Every force on a robot's tool passes through this part, which must strain enough for glued gauges to measure it in six directions. Its middle seats on the arm, and that face is the datum: a 10 mm pilot hole, six M4 screws on a 22 mm circle and three 4 mm dowels on a 32 mm circle. The tool flange bolts to its outer edge 9.5 mm further on, with eight M4 screws on a 65.6 mm circle, their heads on the arm's side, two dowels on that circle and a 57 mm spigot 1 mm high. The bore around it is 76 mm wide, and a flat wall lies in the datum plane. Gauge leads leave through the middle part, 16 mm off the axis. The full payload bends it with 20 N m; a slipping brake bends it with up to 55 N m or twists it with 95 N m; 1,500 a year.

Gauges want high strain without lasting set, so the disc is 7075-T6. It is turned, and four windows are milled, which leave a hub, a rim and four spokes.

Each spoke is 7 mm wide at its narrowest, 6.5 mm thick and about 7 mm long. Bending of 20 N m puts about 20,000 / (2 × 24.5) = 408 N on each of two spokes. A spoke bends in an S, so its middle is free of bending. The stress peaks about 3 mm from there, where it is 10.4 mm wide: 408 × 3 / 73 = 17 MPa, or 0.02% strain; 55 N m gives 46 MPa. The brake's 95 N m puts 970 N on each spoke, about 27 MPa in bending, far below yield.

Outside the hub the back face lies 1 mm lower, so spokes and rim stand clear of the wall behind them. The front is recessed 2 mm inside the rim, which shelters the gauges and takes the flange's spigot. The rim's screw heads are sunk below its back face, with 3.5 mm of metal under them. The hub's dowels are pressed in here and slide into the arm.

The part in CadQuery (millimetres):

```python
"""Sensor flexure. The datum face, where the hub seats on the arm, lies at z = -26.5; the tool is toward -z."""

import math
import cadquery as cq

LEAD_IN = 0.5
PLAY = 0.02  # a side, on pilots and bonded seats
DOWEL_D, DOWEL, DOWEL_FIT = 4, 8, 0.02  # ISO 2338: tight by this much in one piece, and free in the other
CLEARANCE = {2: 2.4, 3: 3.4, 4: 4.5, 5: 5.5}
SENSOR_WEB = -26.5
FLEXURE_R, FLEXURE_RIM_R, FLEXURE_HUB_R, FLEXURE_PILOT_R, FLEXURE_FRONT, FLEXURE_SPOKE = 37.5, 28.5, 21, 5, -36, 7
HUB_BOLT_R, RIM_BOLT_R, RIM_SEAT = 11, 32.8, -32.5
HUB_DOWEL_R, HUB_DOWELS, RIM_DOWELS = 16, (0, 120, 300), (45, 180)  # they carry the torque, and each set fits one way only
GAUGE_HOLE_X, GAUGE_HOLE = -16, 7


def polar(r, angle):
    return r * math.cos(math.radians(angle)), r * math.sin(math.radians(angle))


def turned(points):
    return cq.Workplane("XZ").polyline(points).close().revolve(360, (0, 0), (0, 1))


DOWEL_DRILL, DOWEL_DRILL_DEPTH = DOWEL_D - 0.2, DOWEL / 2 + 0.6


def dowel_seat():
    """What drill and reamer take out below z = 0 for a dowel's tight half."""
    r, core = (DOWEL_D - DOWEL_FIT) / 2, DOWEL_DRILL / 2
    return turned([(0, 0), (r, 0), (r, -DOWEL / 2), (core, -DOWEL / 2), (core, -DOWEL_DRILL_DEPTH), (0, -DOWEL_DRILL_DEPTH - core / math.tan(math.radians(70)))])


FLEXURE_RELIEF, FLEXURE_PILOT = 1, 2


def flexure_profile():
    rear, front, pilot = SENSOR_WEB - FLEXURE_RELIEF, FLEXURE_FRONT + FLEXURE_PILOT, FLEXURE_PILOT_R - PLAY
    top, edge = SENSOR_WEB + FLEXURE_PILOT, 0.3
    return [(0, top), (pilot - LEAD_IN, top), (pilot, top - LEAD_IN), (pilot, SENSOR_WEB), (FLEXURE_HUB_R - 1, SENSOR_WEB), (FLEXURE_HUB_R - 1, rear),
            (FLEXURE_R - edge, rear), (FLEXURE_R, rear - edge),
            (FLEXURE_R, FLEXURE_FRONT), (FLEXURE_RIM_R, FLEXURE_FRONT), (FLEXURE_RIM_R, front), (0, front)]


FLEXURE_WINDOW = FLEXURE_RIM_R - FLEXURE_HUB_R - 0.5
FLEXURE_WINDOW_R = FLEXURE_HUB_R + FLEXURE_WINDOW / 2
FLEXURE_WINDOW_START = math.degrees(math.asin((FLEXURE_SPOKE + FLEXURE_WINDOW) / 2 / FLEXURE_WINDOW_R))


def flexure_window():
    """An arc-shaped slot with round ends, between the spokes at 0 and 90 degrees."""
    start, end = FLEXURE_WINDOW_START, 90 - FLEXURE_WINDOW_START
    inner, outer = FLEXURE_HUB_R, FLEXURE_HUB_R + FLEXURE_WINDOW

    def tip(angle, side):
        x, y = polar(FLEXURE_WINDOW_R, angle)
        dx, dy = polar(FLEXURE_WINDOW / 2, angle + side * 90)
        return x + dx, y + dy

    return (
        cq.Workplane("XY", origin=(0, 0, FLEXURE_FRONT))
        .moveTo(*polar(inner, start))
        .threePointArc(polar(inner, 45), polar(inner, end))
        .threePointArc(tip(end, 1), polar(outer, end))
        .threePointArc(polar(outer, 45), polar(outer, start))
        .threePointArc(tip(start, -1), polar(inner, start))
        .close()
        .extrude(12)
    )


part = turned(flexure_profile())

window = flexure_window()
for a in range(0, 360, 90):
    part = part.cut(window.rotate((0, 0, 0), (0, 0, 1), a))

part = (
    part.copyWorkplane(cq.Workplane("XY", origin=(0, 0, SENSOR_WEB)))
    .polarArray(HUB_BOLT_R, 30, 360, 6)
    .hole(4)
    .polarArray(RIM_BOLT_R, 22.5, 360, 8)
    .cboreHole(CLEARANCE[4], 7.5, SENSOR_WEB - RIM_SEAT)
    .pushPoints([polar(RIM_BOLT_R, a) for a in RIM_DOWELS])
    .hole(DOWEL_D + DOWEL_FIT)
    .pushPoints([(GAUGE_HOLE_X, 0)])
    .hole(GAUGE_HOLE)
)

for a in HUB_DOWELS:
    part = part.cut(dowel_seat().translate((*polar(HUB_DOWEL_R, a), SENSOR_WEB)))

result = part
```
